Background: twelve spring stacks clamp a bushing. This ring holds their guides in position and lets an assembly press move them all together. Heights are from its lower face.

Requirements:
- Slides over a conductor of 240 mm diameter that carries 16 kA.
- Twelve steel guides on a 142.5 mm radius, every 30°. Each has a 14.05 mm stub, 5 long, starting at 0; a 25 mm collar from 5 to 7; and a 20 mm shank above.
- Disc springs, 40 mm diameter, start at 7.
- M8 jack screws push on the guides from below, through the stubs; they must be reachable.
- The next ring is at 28, or 27.4 when cold.
- A press pushes on this ring during assembly; allow for the clamp's full 76 kN.
- Passes a 360 mm opening; works in hot oil.

In service the jack screws push straight on the guides, so this ring mainly keeps twelve pieces in place. Its hardest case is the press, where I allow for 6.3 kN from each guide.

Aluminium 6061-T6 avoids a magnetic loop round the conductor. The ring is turned, and all pockets and holes are then machined in one set-up so that they share one spacing.

It is 18 mm thick. Pockets of 40.6 mm diameter, 13 deep, surround the lower discs and leave a 5 mm floor. Under a guide's collar that floor shears at 6,300 / (π × 25 × 5) = 16 MPa.

Holes of 14 mm grip the 14.05 mm stubs by interference and are open below for the screws.

The bore is 241 mm, to slide on the conductor. The outside is 336 mm, which leaves about 5 mm of wall beyond each pocket and passes the opening.

The part in OpenSCAD (millimetres):

```openscad
// Spring seat.

$fn = 96;

EDGE = 1.5;  // chamfer of rims
SEAT_R = 168;
SEAT_T = 18;
SPRINGS = 12;
SPRING_CIRCLE_R = 142.5;
SPRING_START = 15;
POCKET_D = 40.6;
POCKET_DEPTH = 13;
STUB_HOLE = 14;
BARREL_R = 120;
RING_BORE_R = BARREL_R + 0.5;
eps = 0.01;

module ring() {
    rotate_extrude($fn = 360)
        polygon([
            [RING_BORE_R, 0],
            [SEAT_R - EDGE, 0],
            [SEAT_R, EDGE],
            [SEAT_R, SEAT_T - EDGE],
            [SEAT_R - EDGE, SEAT_T],
            [RING_BORE_R, SEAT_T]
        ]);
}

module spring_pocket() {
    translate([0, 0, -eps])
        cylinder(d = STUB_HOLE, h = SEAT_T + 2 * eps);
    translate([0, 0, SEAT_T - POCKET_DEPTH])
        cylinder(d = POCKET_D, h = POCKET_DEPTH + eps);
}

difference() {
    ring();
    for (i = [0 : SPRINGS - 1])
        rotate([0, 0, SPRING_START + i * 360 / SPRINGS])
            translate([SPRING_CIRCLE_R, 0, 0])
                spring_pocket();
}
```
